This is the last gear of a robot vacuum's brush drive, and it also turns the brush roller. Along its axis, from the gearbox floor's inner face, a cover with a blind bearing 5.1 mm wide and 2.5 deep lies at +9.6, the floor's 8.3 mm hole reaches down to −1, an 8 mm bronze bush runs from −1 to −4, and the roller's hexagon socket, 6.85 mm across flats and 4.6 deep, opens at −4.7. A nylon idler with 40 teeth, module 0.6 and shift −0.3, on heights 5.3 to 9.45, drives it at 20.4 mm centres. The roller takes up to 0.2 N m at 1,290 rpm and must come free after sliding 4.4 mm along the axis; 100,000 a year.

The centres leave 28 teeth for this gear. Moulding teeth, both journals and the drive hexagon as one acetal piece avoids a joint that would have to carry 0.2 N m.

The hexagon is 6.6 mm across and enters the socket by 4 mm, so the 4.4 mm slide frees the roller. Its slight taper and 0.25 mm of play let a user find the fit by feel. Around its 2.4 mm core the torque gives about 200 / 55 = 4 MPa.

A 7.88 mm journal runs in the bush, and a 4.9 mm one in the cover. The collar between them limits end play to 0.15 mm each way. Toward the roller it lands on the rim of the floor's 8.3 mm hole. A collar of 8.6 mm would overlap that rim by only 0.15 mm, which a rounded edge and the journal's play use up, so this one is 9.4 mm wide at the teeth and 9.3 mm at its foot, and overlaps the rim by 0.5 mm. It tapers by 0.6° toward the bush, because narrowing toward the teeth would make an undercut of 0.05 mm a side in the mould.

The shaft is cored from both ends, with a 2 mm web left in the middle. That avoids a thick centre, which would sink and pull the journals out of round, and it shuts the shaft's bore against dust from the roller; the journal's running gap in the bush stays open.

The part in CadQuery (millimetres):

```python
"""Roller gear. z = 0 lies 2 mm below the gearbox floor's inner face, toward the roller; +z points to the cover."""

import math
import cadquery as cq

DRAFT = 0.6
DEEP_DRAFT = 0.52  # the bush's journal
CASE_DEPTH = 11.6
Z_GEARS = (2.15, 6.8, 11.45)  # the two planes of wheels lie between these
SECOND = (0.6, 12, 54)
SHIFT = 0.3  # profile shift of the pinions
ROLLER_TEETH = 28


def polar(r, angle):
    return r * math.cos(math.radians(angle)), r * math.sin(math.radians(angle))


def level(z):
    return cq.Workplane("XY", origin=(0, 0, z))


def teeth(z, module, count, shift=0.0):
    """A spur gear of 20 degrees, with a tooth on +x and a backlash of 0.14 module in the pair."""
    pressure = math.radians(20)
    pitch = module * count / 2
    base, tip, root = pitch * math.cos(pressure), pitch + module * (1 + shift), pitch - module * (1.25 - shift)

    def involute(r):
        a = math.acos(min(base / r, 1))
        return math.tan(a) - a

    def half(r):
        thickness = module * (math.pi / 2 + 2 * shift * math.tan(pressure) - 0.07)
        return math.degrees(thickness / (2 * pitch) + involute(pitch) - involute(r))

    start = max(base, root)
    middle = start + 0.4 * (tip - start)
    step = 360 / count
    outline = level(z).moveTo(*polar(root, -half(start)))
    for k in range(count):
        at = k * step
        outline = (
            outline.lineTo(*polar(start, at - half(start)))
            .threePointArc(polar(middle, at - half(middle)), polar(tip, at - half(tip)))
            .lineTo(*polar(tip, at + half(tip)))
            .threePointArc(polar(middle, at + half(middle)), polar(start, at + half(start)))
            .lineTo(*polar(root, at + half(start)))
            .lineTo(*polar(root, at + step - half(start)))
        )
    return outline.close()


def output_shaft(collar, journal_end, end):
    """Journals for the bush and the cover, and the hexagon that drives."""
    low, high = Z_GEARS[0], Z_GEARS[2]
    return (
        level(high).circle(collar / 2).extrude(low - high, taper=DRAFT)  # it narrows toward the bush, and so leaves the mould
        .union(level(high).circle(4.9 / 2).extrude(CASE_DEPTH + 2.2 - high))
        .union(level(low).circle(7.88 / 2).extrude(journal_end - low, taper=DEEP_DRAFT))
        .union(level(journal_end).polygon(6, 2 * 6.6 / math.sqrt(3)).extrude(end - journal_end, taper=DRAFT))
    )


def make_roller_gear():
    low, middle, high = Z_GEARS
    top, bottom = CASE_DEPTH + 2.2, -6.7
    return (
        output_shaft(9.5, -2.5, bottom)  # the collar is 9.4 wide where it leaves the teeth, and 9.3 at its foot, over the floor's hole of 8.3
        .union(teeth(middle + 0.5, SECOND[0], ROLLER_TEETH, SHIFT).extrude(high - middle - 0.5))
        .cut(level(top).circle(2.6 / 2).extrude(1 - top, taper=DRAFT))
        .cut(level(bottom).circle(2.4 / 2).extrude(-1 - bottom, taper=DRAFT))
    )


result = make_roller_gear()
```
